- Cover for the top of a UV-C lamp column. Radio antennas under it must keep working, and it comes off by hand for lamp changes.
- Datum: shoulder of the central post, heights downward.
- Post: shoulder Ø54, with a centring step Ø45.6 rising 1.2 above it. A Ø62 screwed collar clamps the cap from above.
- Inside: a plate Ø232 from 50.5 to 54.5 down, with radio units and their leads on top reaching to about 5 below the shoulder, all within radius 84.
- Lampholders and the tubes' metal ends reach 95 down, within radius 103. Cover these, but not the lit glass below.
- Environment: direct 254 nm light from below, disinfectant, knocks against door frames.
- Quantity: 400 a year.

Metal would screen the antennas, so the cap is plastic. At 400 a year, vacuum forming needs only one simple hollow tool, where injection moulding would need a costly one. I use ASA. The cap has about 2.35 times the area of its mouth, and the sheet thins by as much when it is drawn into the tool, so it starts 6 mm thick to leave the 2.5 mm drawn, on average. The cap is trimmed and drilled in a jig. UV-C attacks bare plastic, so it is painted inside and out.

Forming asks for draft and round corners: the wall leans 1.5° and the top edge has a 30 mm radius. The radius also softens knocks. At the mouth the cap is 248 mm across. Beside the Ø232 plate about 4 mm stays free all round.

It is 100 mm high outside, so the rim hangs 97.5 mm below the shoulder. That hides the tubes' metal ends with 2.5 mm to spare and leaves the rest of the glass clear.

The centre hole is 46 mm, 0.4 over the centring step. The step is 1.2 mm high, so the collar clamps the plastic as long as forming leaves more than that round the hole. The sheet doesn't thin evenly, so the first caps are gauged there.

CAD program (CadQuery, mm):

```python
"""Cap. Drawn as it lies in the forming tool."""

import math
import cadquery as cq

CAP_D = 248
CAP_H = 100
CAP_R = 30
CAP_T, CAP_DRAFT = 2.5, 1.5  # plastic, since it covers the antennas
PILOT_D = 45.6
CAP_HOLE = PILOT_D + 0.4


def cap_outside(height):
    """The cap's outside as a solid, mouth up, from its top at z = 0."""
    slope = math.tan(math.radians(CAP_DRAFT))
    corner = (CAP_D / 2 - CAP_H * slope, 0)
    return (
        cq.Workplane("XZ")
        .polyline([(0, 0), corner, (corner[0] + height * slope, height), (0, height)])
        .close()
        .revolve(360, (0, 0), (0, 1))
        .faces("<Z")
        .edges()
        .fillet(CAP_R)
    )


cap = (
    cap_outside(CAP_H)
    .faces(">Z")
    .shell(-CAP_T)
    .faces("<Z")
    .workplane(origin=(0, 0, 0))
    .hole(CAP_HOLE)
)

result = cap
```
